In a lever switch this spring is the moving contact, and it also has to hold the lever at either end of its throw. Take the clamp's front face and the spring's clamped mid-plane as datum. The lever's pivot is 72 mm ahead and 11.2 mm above. An 8 mm roller, with flanges 10.6 mm apart, swings 13.5 mm from the pivot, from 65° behind the plumb line (towards the clamp) to 35° in front, and the spring must always press up on it. Silver contacts meet 50 mm ahead, on rivets with 2 mm shanks. Insulating sleeves of 4 mm pass through it 4 and 16 mm behind the front face, and a 1.6 mm wire is soldered on 24 mm behind and 2.6 mm to the right, looking ahead, where it runs down past the tail of the spring below. It carries 2.4 A or stands at 130 V, and should last some 36,000 throws. 8,000 a year.

Spring and conductor in one means phosphor bronze, blanked, formed and tinned.

The roller rests about 60 mm ahead of the clamp at one end of its throw and 80 mm at the other. Between them the leaf has a ridge, 1.25 mm high, with its crest at 70.5 mm. The roller tips off it to one side or the other, and so the lever is held at both ends.

The leaf is 10 mm wide, to run between the flanges, and 1 mm thick. It is formed 5.2° higher than it lies when fitted, so that it follows the roller up. At mid-throw it is then bent about 15.5 mm: 1.5 × 110,000 × 1 × 15.5 / 72² = 490 MPa. That calls for full spring temper, and its life has to be tested.

Bends have an inner radius of four thicknesses. A tail 4.8 mm wide, set to one side, takes the wire.

The part in OpenSCAD (millimetres):

```openscad
// Long leaf. The moving blade of one pole: it rises while the key is forward, and its roller holds it down while the key is back.
//
// Drawn as it lies fitted with the key forward (roller 60 ahead of the clamp), without its slight bow.
// As made, before fitting, all that is ahead of the kink stands 5.2 degrees higher than drawn.

$fn = 96;

WIRE_HOLE = 1.8;
LEAF_BEND = 4;
TAIL_W = 4.8;
RIVET_D = 2;
STACK_Y = 72;
STACK_L = 20;
STACK_HOLES = [4, 16];
SLEEVE_HOLE = 4.1;
KEY_LEAF_W = 10;
LONG_T = 1;
KINK = 1.5;
KEY_NOSE = 4;
CONTACT = 50;
LONG_REACH = STACK_Y + 13;
// the roller tips off the ridge, so that the key snaps to one end or the other
LONG_SLOPE = 1;
RIDGE = 70.5;
RIDGE_L = 5;
RIDGE_H = 1.25;
LONG_TAIL = STACK_L + 4;
TAIL_OFFSET = (KEY_LEAF_W - TAIL_W) / 2;
LONG_GRADE = tan(LONG_SLOPE);
RIDGE_FOOT = (RIDGE - RIDGE_L - KINK) * LONG_GRADE;
LONG_LINE = [
    [-LONG_TAIL - 2.5, 0],
    [KINK, 0],
    [RIDGE - RIDGE_L, RIDGE_FOOT],
    [RIDGE, RIDGE_FOOT + RIDGE_H],
    [LONG_REACH, RIDGE_FOOT + RIDGE_H - 0.5],
];
BEND_STEPS = 8;

// A blade from its heel to the tip, with a narrow solder tail behind.
module leaf_plan(line, width, heel, screws, screw_hole, tail_y = 0, nose = 0.6, rivets = []) {
    end = line[0].x;
    tip = line[len(line) - 1].x;
    corner = 0.6;

    difference() {
        intersection() {
            // rounds the outer corners and the inner one at the heel
            offset(r = -corner) offset(r = 2 * corner) offset(delta = -corner)
                polygon([
                    [end, -width / 2],
                    [tip + nose, -width / 2],
                    [tip + nose, width / 2],
                    [heel, width / 2],
                    [heel, tail_y + TAIL_W / 2],
                    [end, tail_y + TAIL_W / 2],
                ]);
            // rounds the tip
            offset(r = nose)
                translate([end, nose - width / 2])
                    square([tip - nose - end, width - 2 * nose]);
        }
        for (x = screws) translate([x, 0]) circle(d = screw_hole);
        translate([end + 2.5, tail_y]) circle(d = WIRE_HOLE);
        for (x = rivets) translate([x, 0]) circle(d = RIVET_D);
    }
}

function along(a) = [cos(a), sin(a)];
function across(a) = [-sin(a), cos(a)];

// One side of a bent strip, from heel to tip, with an arc at each bend.
function leaf_side(line, radius, offset) =
    let (
        last = len(line) - 1,
        runs = [for (i = [0 : last - 1])
            let (d = line[i + 1] - line[i]) atan2(d.y, d.x)]
    )
    [
        line[0] + across(runs[0]) * offset,
        for (i = [1 : last - 1])
            let (
                a = runs[i - 1],
                turn = runs[i] - a,
                setback = radius * tan(abs(turn) / 2),
                r = sign(turn) * radius,
                centre = line[i] - along(a) * setback + across(a) * r
            )
            for (k = [0 : BEND_STEPS])
                centre + across(a + turn * k / BEND_STEPS) * (offset - r),
        line[last] + across(runs[last - 1]) * offset,
    ];

module leaf_profile(line, thickness) {
    bend = (LEAF_BEND + 0.5) * thickness;
    upper = leaf_side(line, bend, thickness / 2);
    lower = leaf_side(line, bend, -thickness / 2);

    polygon(concat(upper, [for (i = [len(lower) - 1 : -1 : 0]) lower[i]]));
}

module leaf() {
    intersection() {
        rotate([90, 0, 0])
            linear_extrude(height = 20, center = true)
                leaf_profile(LONG_LINE, LONG_T);
        linear_extrude(height = 20, center = true)
            leaf_plan(LONG_LINE, KEY_LEAF_W, -STACK_L, [for (y = STACK_HOLES) -y],
                      SLEEVE_HOLE, -TAIL_OFFSET, KEY_NOSE, [CONTACT]);
    }
}

leaf();
```
